- Pivot for all the joints of a toy claw; a child pushes it through by hand.
- Every plate on it is 2 mm plywood with a 2.2 mm hole.
- Three kinds of joint, measured over the outer plates: 15 mm, 6.4 mm and 4.2 mm.
- Widest joint: two lugs centred 6.5 mm either side of the middle carry two links centred 2.2 mm either side. The links pull with up to 15 N each.
- A push-on collar, 4.5 mm long, holds the far end with 0.3 mm of play. It grips a 2 mm shank in the last 2 mm of its length.
- The joints turn slowly, through 78° at most, and get wet.
- 450,000 a year, for a cheap kit.

At this number a headed pin made from wire wastes almost nothing, so it is cold-headed from C10C steel and nickel-plated against water.

The shank is 2 mm. In the widest joint it bends with 15 × 4.3 = 64.5 N mm, which is 82 MPa and easy for steel.

That joint needs 15 + 0.3 + 4.5 = 19.8 mm. The other two need 11.2 mm and 9 mm. A single 25 mm pin would be one part to make, with nothing for the child to sort, and its spare length would make the collar easier to start. But it would leave a tail of 5 mm beyond the collar at the widest joint and 16 mm at the narrowest, and a bare 2 mm steel end that stands out 16 mm can pierce skin or an eye.

So I make two lengths, 21 mm for the widest joint and 12 mm for the other two. The tails are then 1.2 mm, 0.8 mm and 3 mm from the widest joint to the narrowest, which a toy safety test will still have to judge. The cost is a second set-up of the header and two lengths for the child to sort, which are easy to tell apart. A long pin put into the narrowest joint would stand out 12 mm, but the mistake shows: the short pin left over doesn't reach through the widest joint. The model below is the long pin; with PIN_L set to SHORT_L it is the short one.

The head is 4.8 mm across and 0.8 mm high, wide enough to cover the 2.2 mm hole, with its outer edge rounded. The point has a 0.3 mm chamfer to find the holes.

CAD program (CadQuery, mm):

```python
"""Pin. A cold-headed pivot pin, made in two lengths; the head bears on z = 0, and the shank points along +z."""

import cadquery as cq

PIN_D, PIN_POINT = 2, 0.3
LONG_L, SHORT_L = 21, 12  # for the 15 mm joint, and for those of 6.4 and 4.2 mm; no tail beyond the collar is over 3 mm
PIN_L = LONG_L  # SHORT_L makes the short pin
HEAD_D, HEAD_H, HEAD_EDGE = 4.8, 0.8, 0.3

pin = (
    cq.Workplane("XY")
    .circle(HEAD_D / 2)
    .extrude(-HEAD_H)
    .faces("<Z")
    .edges()
    .fillet(HEAD_EDGE)
    .faces(">Z")
    .workplane()
    .circle(PIN_D / 2)
    .extrude(PIN_L)
    .faces(">Z")
    .edges()
    .chamfer(PIN_POINT)
)

result = pin
```
